Slings lift a 650 kg station by four round pegs that stick out of its plinth's side walls. Each peg runs on inside, and this part must hold its inner end so that the thin wall isn't bent.

- Peg: 30 mm in diameter, level. The part's middle plane crosses it 70 mm inside the wall's outer face.
- On one side is a cross tube, whose flat face is 20 mm from the peg's axis and runs from 53 mm below it to 19 mm over it.
- On the other side is the plinth's end wall, with its inner face 56 mm from the axis.
- Above is the end wall's flange, with its underside 19 mm over the axis. The bend between wall and flange has an inside radius of 4 mm.
- Load: two pegs carry everything, doubled for jerks. The peg's inner end then presses down with 1.8 kN.
- 400 a year, in a welded and coated plinth.

The peg tips about the wall, so its inner end pushes down. A flat web across the gap takes that in its own plane. It is laser cut from 6 mm S235 and welded in with the rest.

- It is 76 mm wide, which fills the space between cross tube and end wall, so both edges can be welded.
- The hole is 30.4 mm, so the peg slides through before welding.
- Only 3.8 mm of metal is left above the hole. That is acceptable because the load goes the other way, where 29.8 mm remain.
- Bearing pressure is 1,800 / (30 x 6) = 10 MPa.
- One corner is cut off by 6 mm, to clear the bend of the end wall.

The part in CadQuery (millimetres):

```python
"""Peg web. Holds the inner end of a lifting peg, so that the plinth's wall takes the sling's pull in its own plane.

x = 0 is the web's middle plane. y is measured from the middle of the station and z from the ground, so the peg's axis
is at y = 720, z = 185.
"""

import cadquery as cq

FLOOR_Z, FLOOR_T = 210, 2
PLINTH_Y = 780
PLINTH_T = 4
PLINTH_TOP = FLOOR_Z - FLOOR_T
PEG_Y = 720
PEG_NECK_D = 30
PEG_Z = 185  # low enough for the weld to pass under the floor
DECK_HALF = 700
LUG_T = 6

wall, top, low = PLINTH_Y - PLINTH_T, PLINTH_TOP - PLINTH_T, PEG_Z - 45

result = (
    cq.Workplane("YZ", origin=(-LUG_T / 2, 0, 0))
    .polyline([(DECK_HALF, low), (wall, low), (wall, top - 6), (wall - 6, top), (DECK_HALF, top)])
    .close()
    .moveTo(PEG_Y, PEG_Z)
    .circle((PEG_NECK_D + 0.4) / 2)
    .extrude(LUG_T)
)
```
